A motor drives a screw in line with it. Between the two shafts sits a urethane cross, and each shaft needs a piece that passes the torque to it. Both pieces should be the same.

- Shafts: 6.35 mm, each with a flat 0.5 mm deep. Their ends face each other 10 mm apart. The shorter one is free for 9.5 mm.
- Cross: four arms 4.2 mm thick, 19.6 mm across, 7 mm long, round its middle to 9.6 mm.
- The pieces turn inside a 21.7 mm hole, at 3,675 rpm.
- Torque: 1.2 N m, reversing.
- The motor is pushed on from behind, unseen, with both flats up. The parts must find each other.
- No axial force may reach the motor, and the position along the shaft must come right without measuring.

12,000 a year.

Low inertia and modest torque suit aluminium. The hub is turned from 20 mm 6061 bar, which clears the 21.7 mm hole, and then milled to two jaws.

The bore is 8 mm deep and ends at a 1 mm web, so the hub stops on the shaft's end and needs no measuring. A 4 mm hole lets air out. With 10 mm between the shafts, the hubs' faces stand 8 mm apart. Jaws 7 mm long leave 1 mm of end play, so no thrust passes.

The slots between the jaws are 4 mm wide, which squeezes the 4.2 mm arms by 0.2 mm and removes backlash. At a radius of 7.5 mm each jaw pushes with 1.2 / (2 x 0.0075) = 80 N, or about 3 MPa on the urethane. The 10 mm bore between the jaws clears the cross's middle. Lead-ins of 0.6 mm on the jaws' flanks help the blind assembly.

Two M3 set screws at right angles hold the hub, one of them on the flat.

CAD program (CadQuery, mm):

```python
"""Coupling hub."""

import cadquery as cq

SHAFT_D = 6.35
HUB_D = 20
HUB_L = 9
JAW_L = 7
JAW_BORE = 10
JAW_LEAD_IN = 0.6
HUB_WEB, HUB_VENT = 1, 4  # each hub stops on its shaft's end by this web
SPIDER_ARM = 4


def seat(body, d, deep, lead_in=0.5):
    """A bore with a chamfer at its mouth."""
    return body.faces("<Z").workplane(origin=(0, 0, 0)).cskHole(d, d + 2 * lead_in, 90, depth=deep)


hub = cq.Workplane("XY").circle(HUB_D / 2).extrude(HUB_L + JAW_L).edges("%CIRCLE").chamfer(0.5)

jaw_plane = cq.Workplane("XY", origin=(0, 0, HUB_L))
jaw_centre = (SPIDER_ARM + HUB_D) / 2
jaws = (
    jaw_plane.pushPoints([(jaw_centre, jaw_centre), (-jaw_centre, -jaw_centre)])
    .rect(HUB_D, HUB_D)
    .extrude(JAW_L)
)
spider_space = (
    jaw_plane.circle(HUB_D)
    .extrude(JAW_L)
    .cut(jaws)
    .union(jaw_plane.circle(JAW_BORE / 2).extrude(JAW_L))
)
hub = hub.cut(spider_space)

for plane in ("XZ", "YZ"):  # lead-ins on the jaws' flanks
    lead_in = (
        cq.Workplane(plane, origin=(0, 0, HUB_L + JAW_L - JAW_LEAD_IN))
        .polyline(
            [
                (-SPIDER_ARM / 2, 0),
                (SPIDER_ARM / 2, 0),
                (SPIDER_ARM / 2 + 2 * JAW_LEAD_IN, 2 * JAW_LEAD_IN),
                (-SPIDER_ARM / 2 - 2 * JAW_LEAD_IN, 2 * JAW_LEAD_IN),
            ]
        )
        .close()
        .extrude(HUB_D, both=True)
    )
    hub = hub.cut(lead_in)

hub = seat(hub, SHAFT_D, HUB_L - HUB_WEB, 0.4)
hub = hub.faces("<Z").workplane(origin=(0, 0, 0)).hole(HUB_VENT, HUB_L)

# the first set screw bears on the shaft's flat, the second stands square to it
hub = hub.cut(cq.Workplane("XZ", origin=(0, 0, HUB_L / 2)).circle(3 / 2).extrude(-HUB_D))
hub = hub.cut(cq.Workplane("YZ", origin=(0, 0, HUB_L / 2)).circle(3 / 2).extrude(HUB_D))

result = hub
```
